The owner drops a dust bin into this part from above, and it must line up three air openings each time. Millimetres; x right, y forward, z from the floor.
- Bin: x -80 to 58, y -67 to -9 at its rim, z 74; sides lean in 1.5° downwards; underside z 28.5. With dirt it carries 0.3 kg.
- Openings: front 60 × 9 at x 0, z 36.5; rear 68 × 28.4 at x 9, z 50.7; left 18 × 22 at y -48, z 43.
- Round each, a 2 mm foam frame must be squeezed to 1.4.
- A bellows and two ducts are sealed to the outside, round the same openings.
- The chassis floor is at z 25.5 behind y -20.4, and at z 15.5 ahead of it. Two bosses with 2.05 holes end at z 21.5, at (-62, -16) and (40, -16).
- Ahead, a bulkhead stands at y -5.3; above, the top deck at z 76.
- Suction up to 13 kPa, fine dust.
- 300,000 a year.

The seals set the shape. I follow the bin's leaning sides at a distance of 1.4 mm, so each foam frame is squeezed by 0.6. Because of the 1.5° lean the frames come free after about 23 mm of lift, and don't drag all the way.

The bin must not drift sideways, or one seal opens as the other closes. Thin upright ribs stand 0.1 mm from the bin at front, rear and right, and hold it to the gap. Two low ribs on the floor carry it at z 28.5, so grit doesn't lift it.

It is moulded in ABS, with 2 mm walls and a 2 mm floor. The lean serves as draft for a deep tub. The three openings face three ways, so each needs its own slide in the mould.

Two cups in the floor reach down to the bosses and sink the screw heads below the bin. The step of the chassis floor limits their size: at 9 mm across they would reach back to y -20.5, 0.1 mm into it. So I make them 8 mm, which leaves 0.4 mm of room there and a 1.1 mm wall round the heads. The rim ends 0.2 mm under the top deck.

CAD program (build123d, mm):

```python
"""Bin well."""

import math
from build123d import *

MAIN_WALL = 2.5
WALL = 2
RIB = 1.2
DRAFT = 1
TALL_DRAFT = 0.6
CLEAR = 2.9
SKIRT_Z, TOP_Z = 23, 78.5
DECK_Z = TOP_Z - MAIN_WALL
REAR_FLOOR = SKIRT_Z + MAIN_WALL
THROAT_W = 64
THROAT_H = 11
THROAT_Z = 33.5
BIN_X = (-80, 58)
BIN_Y = (-67, -9)
BIN_Z = (28.5, 74)
BIN_DRAFT = 1.5
BIN_GAP = 1.4
WELL_OUT = BIN_GAP + WALL
CATCH_Z = 66.5
BIN_WELL_TOP, BIN_WELL_SCREWS, BIN_WELL_FOOT = DECK_Z - 0.2, [(-62, -16), (40, -16)], 21.5
FILTER_X, FILTER_Z, FILTER = 9, 50.7, (80, 40.4, 9)
EMPTY_Y = -48
EMPTY_Z = 43
EMPTY_HOLE = (18, 22)


def disc(d, x=0, y=0):
    with BuildSketch() as sketch:
        with Locations((x, y)):
            Circle(d / 2)
    return sketch.sketch


def outline(*corners):
    """A polygon through (x, y) or (x, y, fillet radius)."""
    area = sum(a[0] * b[1] - b[0] * a[1] for a, b in zip(corners, corners[1:] + corners[:1]))
    with BuildSketch() as sketch:
        Polygon(*[c[:2] for c in (corners if area > 0 else corners[::-1])], align=None)
        for x, y, *radius in corners:
            if radius and radius[0]:
                fillet(sketch.vertices().sort_by_distance((x, y, 0))[0], radius[0])
    return sketch.sketch


def rect(x0, x1, y0, y1, r=0):
    return outline((x0, y0, r), (x1, y0, r), (x1, y1, r), (x0, y1, r))


def plate(w, h, r=0, x=0, y=0):
    return rect(x - w / 2, x + w / 2, y - h / 2, y + h / 2, r)


def ribs(lines, width=1.5):
    """Strips along (x0, y0, x1, y1) lines."""
    with BuildSketch() as sketch:
        for x0, y0, x1, y1 in lines:
            with Locations(Location(((x0 + x1) / 2, (y0 + y1) / 2), math.degrees(math.atan2(y1 - y0, x1 - x0)))):
                Rectangle(math.hypot(x1 - x0, y1 - y0), width)
    return sketch.sketch


def prism(sketch, start, end, taper=DRAFT, on=Plane.XY):
    """The sketch drawn from one height to another, narrowing on its way by the taper."""
    way, solids = Vector(0, 0, math.copysign(1, end - start)), []
    for face in sketch.faces():
        solid = Solid.extrude(face.moved(Pos(0, 0, start)), way * abs(end - start))
        if taper:
            sides = [f for f in solid.faces() if abs(f.normal_at().Z) < 0.5]
            solid = solid.draft(sides, Plane((0, 0, start), z_dir=way), taper)
        solids.append(solid.moved(on.location))
    return solids[0] if len(solids) == 1 else Compound(solids)


def pad(sketch, start, end, taper=DRAFT, on=Plane.XY):
    add(prism(sketch, start, end, taper, on))


def pocket(sketch, start, end, taper=DRAFT, on=Plane.XY):
    add(prism(sketch, start, end, taper, on), mode=Mode.SUBTRACT)


def cut(*tools):
    add(list(tools), mode=Mode.SUBTRACT)


def level_edges(shape, z):
    """The edges that lie wholly at one height."""
    return shape.edges().filter_by(lambda edge: all(abs(edge.position_at(k).Z - z) < 0.001 for k in (0, 0.5, 1)))


def eased(shape, z, radius):
    """The body with its edges at one height rounded."""
    body = shape.solid()
    return body.fillet(radius, level_edges(body, z))


def lean(height, taper=TALL_DRAFT):
    return height * math.tan(math.radians(taper))


def bin_outline(by=0):
    return rect(BIN_X[0] - by, BIN_X[1] + by, BIN_Y[0] - by, BIN_Y[1] + by, 5 + by)


def bin_wall(side, by):
    """A sketch plane on the leaning front, rear or left wall, that far outside the bin; it looks outward and y counts from the floor."""
    slope = math.radians(BIN_DRAFT)
    point, out = {"front": ((0, BIN_Y[1]), (0, 1)), "rear": ((0, BIN_Y[0]), (0, -1)), "left": ((BIN_X[0], 0), (-1, 0))}[side]
    shift = by - BIN_Z[1] * math.tan(slope)
    return Plane((point[0] + out[0] * shift, point[1] + out[1] * shift, 0), x_dir=(-out[1], out[0], 0), z_dir=(out[0] * math.cos(slope), out[1] * math.cos(slope), -math.sin(slope)))


PORTS = {"front": (0, THROAT_Z + 3, THROAT_W - 4, THROAT_H - 2), "rear": (FILTER_X, FILTER_Z, FILTER[0] - 12, FILTER[1] - 12), "left": (-EMPTY_Y, EMPTY_Z, *EMPTY_HOLE)}


def port_tools(by):
    """The air's three openings in a wall that far outside the bin."""
    tools = []
    for side, (along, z, w, h) in PORTS.items():
        wall = bin_wall(side, by)
        level = Plane(wall.from_local_coords((0, z)), x_dir=wall.x_dir, z_dir=(wall.z_dir.X, wall.z_dir.Y, 0))
        tools.append(prism(plate(w, h, 3, along, 0), -3, 4, 0, level))
    return tools


def bin_body(by, low, high):
    return prism(bin_outline(by + lean(high - BIN_Z[1], BIN_DRAFT)), high, low, BIN_DRAFT)


floor = REAR_FLOOR + WALL
with BuildPart() as well:
    add(bin_body(WELL_OUT, REAR_FLOOR, BIN_WELL_TOP))
    cut(eased(bin_body(BIN_GAP, floor, BIN_WELL_TOP), floor, WALL / 2))
    with Locations(*BIN_WELL_SCREWS):
        pad(disc(8), REAR_FLOOR + 1, BIN_WELL_FOOT)  # no wider, or it meets the step of the chassis floor
        pocket(disc(5.8), floor, BIN_WELL_FOOT + WALL)
        pocket(disc(CLEAR), BIN_WELL_FOOT, floor, 0)
    for x in (-45, 25):  # the bin stands on these
        pad(rect(x, x + RIB, BIN_Y[0] + 6, BIN_Y[1] - 6), BIN_Z[0], floor - 0.5, -DRAFT)
    guides = [*((BIN_X[1] - 2, y, BIN_X[1] + 2, y) for y in (-20, -56)), *((x, y - 2, x, y + 2) for x in (-60, 51) for y in BIN_Y)]  # they set the gaskets' squeeze
    add((prism(ribs(guides, RIB), CATCH_Z, floor - 0.5, -TALL_DRAFT) & bin_body(BIN_GAP + 1, REAR_FLOOR, BIN_WELL_TOP)) - bin_body(0.1, REAR_FLOOR, BIN_WELL_TOP))
    cut(*port_tools(WELL_OUT))

result = well.part
```
